A cabinet door of 1.2 mm steel wraps round a rear corner and hangs on two hinges at its back edge. At each hinge, a stiffener inside must carry the load round that corner. x runs across, y backward.
- Door outside: side face at x = 199, back face at y = 185, corner R90 between them. In front, another corner begins at y = −171.
- Hinge plate inside the back face: 24 mm wide, centred on x = 97, 6 mm thick, 50 mm high. The stiffener is joined to it at mid-height.
- Load: 60 N, level, when someone leans on the open door: in or out at the hinge plate, or on the door's front edge, 400 mm from the hinge pin. The hinges stop the door at 110°, so they must hold that moment, and one hinge may get nearly all of it.
- It may stand at most 30 mm into the cabinet, where files lie, and hands reach past it.
- It is painted with the door.
- 300 a year.

A lean on the front edge is the worst: 60 × 400 = 24 N m at the hinge, and most of that at the corner too. The bare sheet, with 50 mm of height sharing it, has 12 mm³ and would see 2000 MPa. It would fold.

A plate on edge is the cheapest cure. Cut from 3 mm S235 and 22 mm deep, with its free edge broken by 0.5 mm, it has 238 mm³ and sees 101 MPa. Over the hinge plate 16 mm of depth is left, with 125 mm³: 191 MPa even without the plate's help, below the steel's yield of 235 MPa. Laser cutting gives the corner's curve directly, so nothing has to be bent to fit.

The rib follows the door's inner face from x = 85 round the corner and forward to y = −168, just short of the front corner. A notch 6 mm deep lets it sit over the hinge plate, where it is welded. TIG stitches also join it to the door's sheet, round the corner and along the side to its front end; without them it would carry nothing past the hinge plate. Its free inner corners are rounded, R8 at the hinge and R19 in front, so that files and hands don't catch. Left square, the laser-cut edges could still cut a hand that reaches past, so the free edge is broken by 0.5 mm on both faces, from the hinge plate round both corners to the door's sheet in front, before the rib is welded in and painted.

The part in CadQuery (millimetres):

```python
"""Door rib."""

import cadquery as cq

SHEET = 1.2
CAB_W = 398
CAB_REAR = 185
CAB_REAR_R = 90
HINGE_X = 80
HINGE_HOLE = (17, 16)
HINGE_PLATE = (24, 50, 6)
RIB_W = 22
RIB_T = 3
RIB_BREAK = 0.5
DOOR_RIB_END = -168

HALF = CAB_W / 2
end = DOOR_RIB_END

middle, half, face = HINGE_X + HINGE_HOLE[0], HINGE_PLATE[0] / 2, CAB_REAR - SHEET
start = middle - half
outer = HALF - SHEET
inner = outer - RIB_W
bend_x, bend_y = HALF - CAB_REAR_R, CAB_REAR - CAB_REAR_R

piece = (
    cq.Workplane("XY")
    .moveTo(outer, end)
    .lineTo(outer, bend_y)
    .tangentArcPoint((bend_x, face), relative=False)
    .lineTo(start, face)
    .lineTo(start, face - RIB_W)
    .lineTo(bend_x, face - RIB_W)
    .tangentArcPoint((inner, bend_y), relative=False)
    .lineTo(inner, end)
    .close()
    .extrude(RIB_T)
)
for corner, r in (((start, face - RIB_W), 8), ((inner, end), RIB_W - 3)):
    piece = piece.edges(cq.selectors.NearestToPointSelector((*corner, RIB_T / 2))).fillet(r)

hinge_plate = cq.Workplane("XY", origin=(middle, face - HINGE_PLATE[2] / 2, 0)).box(
    HINGE_PLATE[0], HINGE_PLATE[2], RIB_T, centered=(True, True, False)
)
piece = piece.cut(hinge_plate)

free_y = (end + RIB_W - 3 + bend_y) / 2
piece = piece.edges(
    cq.selectors.NearestToPointSelector((inner, free_y, 0))
    + cq.selectors.NearestToPointSelector((inner, free_y, RIB_T))
).chamfer(RIB_BREAK)  # runs on along the whole free edge, where hands reach past

result = piece
```
